This part closes the rear end of a small vane motor, carries its rear bearing and passes air both ways, clamped with about 4 kN between the cylinder and a flat floor inside a 32 mm bore. Depths are from the cylinder's end face, and angles run anticlockwise, seen from behind, from a 2 mm locating pin 13.2 mm off the axis: the bearing, 15 mm outside and 5 wide, starts 2.4 deep round a 7.4 mm rotor hub; air at 6.2 bar arrives from behind through a 5 mm port at 11.3 mm and -40°, and must also reach the rotor's slots under the vanes, between radii of 4.1 and 7.5 mm. Exhaust comes along a flat on the cylinder, 13.7 mm from the axis at 90°, and leaves behind at radii of 10 to 14 mm between 25° and 95°; the cylinder's bore reaches 12.5 mm toward that flat, and 6,000 plates are needed a year.

Both faces have to seal metal to metal, so I turn the plate from C45, mill its ports and grind the faces flat. Bearing seat and outside are turned in one chucking, which keeps the rotor true to the bore.

The plate is 7.5 mm thick: 2.4 mm of wall toward the motor, then a 5.1 mm deep seat, so the 5 mm bearing is never clamped. An 8 mm hole clears the hub.

A 5 mm hole passes the air on to the cylinder. From it a groove 2.4 mm wide and 1 mm deep leads inward and then 90° round at 5.8 mm radius, feeding the slots under the vanes between radii of 4.6 and 7 mm.

For the exhaust, the front 2.4 mm is cut only to the cylinder's own flat at 13.7 mm, which keeps 1.2 mm of sealing land outside the bore. Behind that the flat drops to 9.5 mm, which opens the way to the passage and still leaves 2 mm round the bearing.

The model, in FreeCAD:

```python
"""Rear plate."""

from math import cos, radians, sin, sqrt

import FreeCAD as App
import Part
from FreeCAD import Vector

MOTOR_D = 32
B696 = (6, 15, 5, 8.9)
PLATE_SEAT = B696[1]
STATOR_D = MOTOR_D - 0.02
PORT_D = 5
PORT_R = 11.3
PORT_ANGLE = 40
DOWEL_D = 2
DOWEL_R = 13.2
EXHAUST_FLAT = 13.7
PLENUM_FLAT = 9.5
REAR_PLATE_L = 7.5
PLATE_WALL = 2.4
PLATE_HOLE = 8
FEED_W, FEED_R, FEED_ARC, FEED_DEPTH = 2.4, 5.8, 90, 1


def polar(radius, angle):
    return Vector(radius * cos(radians(angle)), radius * sin(radians(angle)), 0)


profile = [
    (PLATE_HOLE / 2, 0),
    (STATOR_D / 2 - 0.3, 0),
    (STATOR_D / 2, 0.3),
    (STATOR_D / 2, REAR_PLATE_L - 0.5),
    (STATOR_D / 2 - 0.5, REAR_PLATE_L),
    (PLATE_SEAT / 2 + 0.3, REAR_PLATE_L),
    (PLATE_SEAT / 2, REAR_PLATE_L - 0.3),
    (PLATE_SEAT / 2, PLATE_WALL),
    (11 / 2, PLATE_WALL),
    (11 / 2, 2),
    (PLATE_HOLE / 2, 2),
]
outline = Part.makePolygon([Vector(r, 0, z) for r, z in profile + profile[:1]])
plate = Part.Face(outline).revolve(Vector(0, 0, 0), Vector(0, 0, 1), 360)

port = Part.makeCylinder(PORT_D / 2, REAR_PLATE_L, polar(PORT_R, -PORT_ANGLE))
dowel = Part.makeCylinder(DOWEL_D / 2, REAR_PLATE_L, Vector(DOWEL_R, 0, 0))
plate = plate.cut(port).cut(dowel)

flat = Part.makeBox(MOTOR_D, 10, REAR_PLATE_L, Vector(-MOTOR_D / 2, 0, 0))
plate = plate.cut(flat.translated(Vector(0, EXHAUST_FLAT, 0)))
plate = plate.cut(flat.translated(Vector(0, PLENUM_FLAT, PLATE_WALL)))

# the groove that leads air under the vanes, drawn with x towards the port
feed_in, feed_out = FEED_R - FEED_W / 2, FEED_R + FEED_W / 2
inner_start, inner_end = polar(feed_in, -FEED_ARC), polar(feed_in, 0)
outer_start = Vector(sqrt(feed_out**2 - (FEED_W / 2) ** 2), -FEED_W / 2, 0)
outer_end = polar(feed_out, -FEED_ARC)
corner = Vector(FEED_R, FEED_W / 2, 0)
port_left = Vector(PORT_R, FEED_W / 2, 0)
port_right = Vector(PORT_R, -FEED_W / 2, 0)
corner_mid = Vector(FEED_R, 0, 0) + polar(FEED_W / 2, 135)
round_end = polar(FEED_R, -FEED_ARC) + polar(FEED_W / 2, -FEED_ARC - 90)

groove_wire = Part.Wire([
    Part.Arc(inner_start, polar(feed_in, -FEED_ARC / 2), inner_end).toShape(),
    Part.Arc(inner_end, corner_mid, corner).toShape(),
    Part.LineSegment(corner, port_left).toShape(),
    Part.LineSegment(port_left, port_right).toShape(),
    Part.LineSegment(port_right, outer_start).toShape(),
    Part.Arc(outer_start, polar(feed_out, -FEED_ARC / 2), outer_end).toShape(),
    Part.Arc(outer_end, round_end, inner_start).toShape(),
])
groove = Part.Face(groove_wire).extrude(Vector(0, 0, FEED_DEPTH))
groove.rotate(Vector(0, 0, 0), Vector(0, 0, 1), -PORT_ANGLE)

result = plate.cut(groove).removeSplitter()
Part.show(result)
```
